Needed: the wheel of a servo's third gear, which turns with a pinion fitted from below. Heights are from the wheel's underside.

- Driver: 10 teeth, module 0.4, 20 degrees, shift +0.5, 9 mm away, from -0.8 to 2.3 mm; ratio 3.4.
- 1.09 N m at stall, 180 rpm, greased.
- The pinion's stub has 12 teeth of module 0.4, shift +0.5, 5.3 mm outside (ground to h5) and 4.2 mm root, 2 mm long. The press alone keeps the wheel on it. Its end runs against a fixed bush flange, 4.4 mm across, at 2.1 mm.
- A shaft 6.8 mm across turns 11 mm away; a bearing on it starts at 2.7 mm.
- Another gear turns 0.3 mm below.
- 3,000 a year.

At stall the teeth take 1.09 N m / 6.95 mm, or 157 N. On a face 2.1 mm wide that makes roughly 430 MPa in the root, too much for soft stainless. I choose 420, turned and hobbed, then hardened to 52 HRC.

The wheel has 34 teeth with a shift of +0.03 and is 14.4 mm across. It passes the neighbouring shaft by 0.4 mm and the bearing by 0.6 mm.

A flat disc of this width would be level with the bush flange and rub on it. I sink the top by 0.5 mm over a diameter of 11 mm. The stub then stands 0.4 mm out of the dish and takes the thrust alone. The floor that remains is 1.6 mm thick.

The hole is broached to the stub's tooth form, 0.015 mm tight over the tips, with a 0.3 mm lead-in underneath where the pinion enters. Its teeth carry the torque at about 65 MPa. An H7 hole could lose the press: 5.297 mm on a stub of 5.295 mm is 0.002 mm loose, and the wheel could creep off. So the hole must measure 5.278 to 5.290 mm over the tips after hardening, which keeps it 0.005 to 0.022 mm tight.

The part in FreeCAD (millimetres):

```python
"""Third wheel."""

import FreeCAD as App
import Part
from FreeCAD import Vector
from math import acos, cos, degrees, pi, radians, sin, tan


class Teeth:
    def __init__(self, module, count, shift, d, width):
        self.module, self.count, self.shift, self.d, self.width = module, count, shift, d, width


class Stub:
    def __init__(self, d, length, press, lead_in):
        self.d, self.length, self.press, self.lead_in = d, length, press, lead_in


LEAD_IN = 0.3
PRESSURE_ANGLE, BACKLASH = 20, 0.01  # off each gear: 0.02 of flank play in a mesh
WHEEL_3 = Teeth(0.4, 34, 0.03, 14.4, 2.1)
PINION_3 = Teeth(0.4, 12, 0.5, 6, 4.4)
TOOTH_EDGE = 0.15
STUB_3 = Stub(5.3, 2, 0.015, LEAD_IN)
STUB_ROOT_PLAY = 0.1
DISH_D, DISH_DEPTH = 11, 0.5
ORIGIN, UP = Vector(0, 0, 0), Vector(0, 0, 1)


def root_diameter(teeth):
    return teeth.module * (teeth.count - 2.5 + 2 * teeth.shift)


def half_tooth(teeth, radius):
    """Half the angle that an involute tooth spans at a radius, in degrees."""
    angle, pitch_r = radians(PRESSURE_ANGLE), teeth.module * teeth.count / 2
    thickness = teeth.module * (pi / 2 + 2 * teeth.shift * tan(angle)) - BACKLASH
    here = acos(min(pitch_r * cos(angle) / radius, 1))
    return degrees(thickness / (2 * pitch_r) + (tan(angle) - angle) - (tan(here) - here))


def polar(radius, angle):
    return Vector(radius * cos(radians(angle)), radius * sin(radians(angle)), 0)


def tooth_gaps(teeth):
    """The gaps between involute teeth; the first tooth is on +X."""
    root, tip, pitch = root_diameter(teeth) / 2, teeth.d / 2, 360 / teeth.count
    foot = max(root, teeth.module * teeth.count / 2 * cos(radians(PRESSURE_ANGLE)))
    flank = [(r, pitch / 2 - half_tooth(teeth, r)) for r in (foot, (foot + tip) / 2, tip + 0.01)]
    right = [polar(r, -half) for r, half in flank]
    left = [polar(r, half) for r, half in flank]
    foot_angle = flank[0][1]
    root_right, root_left = polar(root, -foot_angle), polar(root, foot_angle)

    edges = [Part.Arc(root_right, polar(root, 0), root_left).toShape()]
    if foot > root:
        edges.append(Part.LineSegment(root_left, left[0]).toShape())
    edges.append(Part.Arc(*left).toShape())
    edges.append(Part.Arc(left[-1], polar(tip + 0.01, 0), right[-1]).toShape())
    edges.append(Part.Arc(*reversed(right)).toShape())
    if foot > root:
        edges.append(Part.LineSegment(right[0], root_right).toShape())

    gap = Part.Face(Part.Wire(edges)).extrude(UP * teeth.width)
    return [gap.rotated(ORIGIN, UP, (k + 0.5) * pitch) for k in range(teeth.count)]


def socket_bore(teeth):
    return round(root_diameter(teeth) + 2 * STUB_ROOT_PLAY, 1)


def stub_socket(teeth, stub):
    """Corners of the broached hole that takes a pinion's stub teeth."""
    inside, outside = socket_bore(teeth), stub.d - stub.press
    flank = [(d / 2, half_tooth(teeth, d / 2)) for d in (inside, (inside + outside) / 2, outside)]
    tooth = [(r, -half) for r, half in flank] + [(outside / 2, 0)] + [(r, half) for r, half in reversed(flank)]
    return [polar(r, k * 360 / teeth.count + half) for k in range(teeth.count) for r, half in tooth]


def polygon(points):
    return Part.Face(Part.makePolygon(points + points[:1]))


def half_section(points):
    """The half section of a turned piece, from (radius, height) corners."""
    return polygon([Vector(r, 0, z) for r, z in points])


def lead_in(d, size=LEAD_IN):
    """The countersink of a bore whose mouth is at z = 0 and which runs up from there."""
    mouth, tip = d / 2 + size, d / 4
    return Part.makeCone(mouth, tip, mouth - tip)


def rim_corners(teeth, z):
    """The toothed rim of a half section, from below, with both edges broken."""
    r, top = teeth.d / 2, z + teeth.width
    return [(r - TOOTH_EDGE, z), (r, z + TOOTH_EDGE), (r, top - TOOTH_EDGE), (r - TOOTH_EDGE, top)]


WHEEL_3_SECTION = [(0, 0), *rim_corners(WHEEL_3, 0), (DISH_D / 2, WHEEL_3.width), (DISH_D / 2, WHEEL_3.width - DISH_DEPTH), (0, WHEEL_3.width - DISH_DEPTH)]
teeth = WHEEL_3
section = WHEEL_3_SECTION
pinion = PINION_3
stub = STUB_3

wheel = half_section(section).revolve(ORIGIN, UP, 360)
wheel = wheel.rotated(ORIGIN, UP, 180 / teeth.count)  # the seam falls in a tooth gap
wheel = wheel.cut(tooth_gaps(teeth))
wheel = wheel.cut(polygon(stub_socket(pinion, stub)).extrude(UP * section[-1][1]))
wheel = wheel.cut(lead_in(socket_bore(pinion), stub.lead_in))

result = wheel
Part.show(result)
```
